We need the cover for the electronics of a crop-spraying drone. It keeps out rain and pesticide mist, stands in the sun, and fairs the tank behind it. Datum: rotor centre, deck top; x runs aft.

- Deck outline, each half: (-514, 87), (-432, 162), (-292, 202), back edge at -87.
- Six M4 threads: (-506, ±45), (-385, ±167), (-195, ±194). Spacers hold the cover 2 mm up, on a sponge gasket.
- Arms leave through (-260, ±125) at 55° from the nose and (-154, ±101) at 34° from the tail. Each wears a sponge collar, centred 62 mm further out and 42 mm long. It is 49 mm wide, its top 49.5 mm up, to be squeezed 1.5 mm. The rear left collar has a hump for the battery lead, 29 mm wide, up to 72.5 mm.
- Tallest content: a 60 mm antenna at x = -272, 138 mm high.
- Tank front: x = -84 at the deck, -109 at 299 mm up, 216 mm wide.

300 a year.

A large, light shell at 300 a year suits vacuum forming: one raised tool, no closed mould. I choose white ASA, which stands up to sun. A 3 mm sheet draws down to about 1.9 mm.

The shape follows from the tool. Every wall leans at least 3° so the shell releases, and the outer edges have a 24 mm radius so the sheet does not thin sharply. The hood's top is 166 mm above the deck, which clears the antenna. Behind it a cowl rises to 320 mm, above the tank's 299 mm front.

A flat brim follows the deck and carries six 4.5 mm holes. It stops at x = -94, ahead of the tank. The router then trims the notches: 46 mm wide and 46 mm above the brim for each arm, with a 26 mm wide slot up to 69 mm for the battery lead. Each is 1.5 mm smaller than its collar on every pressed side, so the sponge seals.

The sheet reaches the creases last, and would thin most in sharp ones, so the tool has a radius of the sheet's own 3 mm in them. Where the walls meet the brim, the underside takes that 3 mm and the top 3 - 1.9 = 1.1 mm, so the wall stays even. The cowl meets the hood in a bend of 44° at most, where the radius fills only 3 × (1 / cos 22° - 1) = 0.24 mm. The program leaves that crease sharp, and I have the tool finished with a 6 mm ball cutter, which leaves the 3 mm there.

The part in CadQuery (millimetres):

```python
"""Canopy. z = 0 is the ground under the skids, so the deck's top lies at z = 446."""

import cadquery as cq

SIDES = (-1, 1)
CLEAR = {3: 3.4, 4: 4.5, 5: 5.5}  # ISO 273 clearance holes
MOTOR_X, MOTOR_Y, Z_ARM = 600, 610, 470
FRONT_SWEEP, REAR_SWEEP = 55, 34
FRONT_ROOT, REAR_ROOT = 592, 910  # middle of the clamp in the hub
ARMS = [  # end, side, heading, root
    (-1, -1, 180 + FRONT_SWEEP, FRONT_ROOT),
    (-1, 1, 180 - FRONT_SWEEP, FRONT_ROOT),
    (1, -1, -REAR_SWEEP, REAR_ROOT),
    (1, 1, REAR_SWEEP, REAR_ROOT),
]
CLAMP_H = 24
Z_DECK = Z_ARM - CLAMP_H  # upper face of the bottom deck
BRIM, BRIM_R = [(-514, 87), (-432, 162), (-292, 202), (-87, 202)], 30  # half outline of the bottom deck
CANOPY_BRIM = [*BRIM[:-1], (-94, BRIM[-1][1])]  # short behind, so that the canopy clears the tank as it is lifted up and forward
CANOPY_WALL = 1.9
CANOPY_R = 24
CREASE_R = 3  # on the tool, where the walls meet the brim; a 6 mm ball cutter leaves the same between cowl and hood
NOSE, CANOPY_BACK, CANOPY_HALF, SHOULDER_X, Z_SHOULDER, Z_PEAK = -498, -100, 186, -290, 562, 766
HOOD = [
    ((NOSE, 0, Z_DECK), (-1, 0, 0.07)), ((NOSE, 80, Z_DECK), (-1, 1.1, 0.12)),
    ((SHOULDER_X, CANOPY_HALF, Z_DECK), (-0.28, 1, 0.08)), ((SHOULDER_X, CANOPY_HALF, Z_DECK), (0, 1, 0.08)),
    ((CANOPY_BACK, 0, Z_DECK), (1, 0, 0.055)), ((NOSE, 0, 552), (-0.28, 0, 1)), ((0, 0, 612), (0, 0, 1)),
    ((SHOULDER_X, 177, Z_SHOULDER), (-0.42, 0.8, 1)), ((SHOULDER_X, 177, Z_SHOULDER), (0, 0.8, 1)), ((0, 0, 380), (0, 0, -1)),
]
COWL = [
    ((-322, 0, 604), (-1, 0, 1)), ((0, 0, Z_PEAK), (0, 0, 1)), ((CANOPY_BACK - 1.5, 0, Z_DECK), (1, 0, 0.055)),
    ((-130, 138, 600), (-0.12, 1, 0.22)), ((-160, 62, Z_PEAK), (-0.7, 0.8, 0.8)), ((0, 0, 555), (0, 0, -1)),
]
NOTCH_W, NOTCH_H, LEAD_NOTCH_W, LEAD_NOTCH_H = 46, 46, 26, 69  # for the arms and the battery lead
BRIM_SPACER_T = 2
Z_BRIM = Z_DECK + BRIM_SPACER_T
LEAD_ARM = 2  # the battery lead leaves over the rear left arm
CANOPY_SCREWS = [(x, side * y) for x, y in ((-506, 45), (-385, 167), (-195, 194)) for side in SIDES]


def whole(half):
    """An outline from its right half, which runs aft."""
    return [(x, -y) for x, y in half] + half[::-1]


def behind(facets, inset):
    """The sharp body, even about y = 0, that lies behind its facets."""
    core = cq.Workplane("XY").box(2000, 2000, 2000).translate((0, 0, 500))
    for (x, y, z), (a, b, c) in facets:
        for side in SIDES if b else (1,):
            plane = cq.Plane(origin=(x, side * y, z), normal=(a, side * b, c))
            core = core.intersect(cq.Workplane(plane).workplane(offset=-inset).rect(8000, 8000).extrude(-8000))
    return core


def rounded(facets, radius, inset):
    skins = behind(facets, radius).solids().val().shell([], radius - inset, kind="arc").Shells()
    outer = max(skins, key=lambda skin: skin.Area())
    return cq.Workplane(obj=cq.Solid.makeSolid(outer))


def canopy_body(inset):
    return rounded(HOOD, CANOPY_R, inset).union(rounded(COWL, CANOPY_R, inset))


def canopy_notch(arm, width, height):
    """A notch across the wall under an arm, up to its height over the brim."""
    end, side, heading, root = arm
    place = cq.Location((end * MOTOR_X, side * MOTOR_Y, 0), (0, 0, 1), heading)
    return cq.Workplane(cq.Plane(place)).center(80 - root, 0).rect(100, width).extrude(Z_BRIM + height)


brim = (
    cq.Workplane("XY", origin=(0, 0, Z_BRIM - CANOPY_WALL))
    .polyline(whole(CANOPY_BRIM)).close()
    .extrude(2 * CANOPY_WALL)
    .edges("|Z").fillet(BRIM_R)
)
canopy = (
    canopy_body(0)
    .union(brim)
    .cut(canopy_body(CANOPY_WALL))
    .cut(cq.Workplane("XY").box(2000, 2000, Z_BRIM, centered=(True, True, False)))  # takes off the lower half
)

# the brim's underside, which lies on the tool, then its top
for level, radius in ((Z_BRIM, CREASE_R), (Z_BRIM + CANOPY_WALL, CREASE_R - CANOPY_WALL)):
    faces = canopy.faces("|Z").filter(lambda f: abs(f.Center().z - level) < 0.01).vals()
    creases = [e for face in faces for wire in face.innerWires() for e in wire.Edges()]
    canopy = canopy.newObject(creases).fillet(radius)

for arm in ARMS:
    canopy = canopy.cut(canopy_notch(arm, NOTCH_W, NOTCH_H))
canopy = canopy.cut(canopy_notch(ARMS[LEAD_ARM], LEAD_NOTCH_W, LEAD_NOTCH_H))

screws = (
    cq.Workplane("XY", origin=(0, 0, Z_BRIM - 1.5 * CANOPY_WALL))
    .pushPoints(CANOPY_SCREWS)
    .circle(CLEAR[4] / 2)
    .extrude(3 * CANOPY_WALL)
)
canopy = canopy.cut(screws)

result = canopy
```
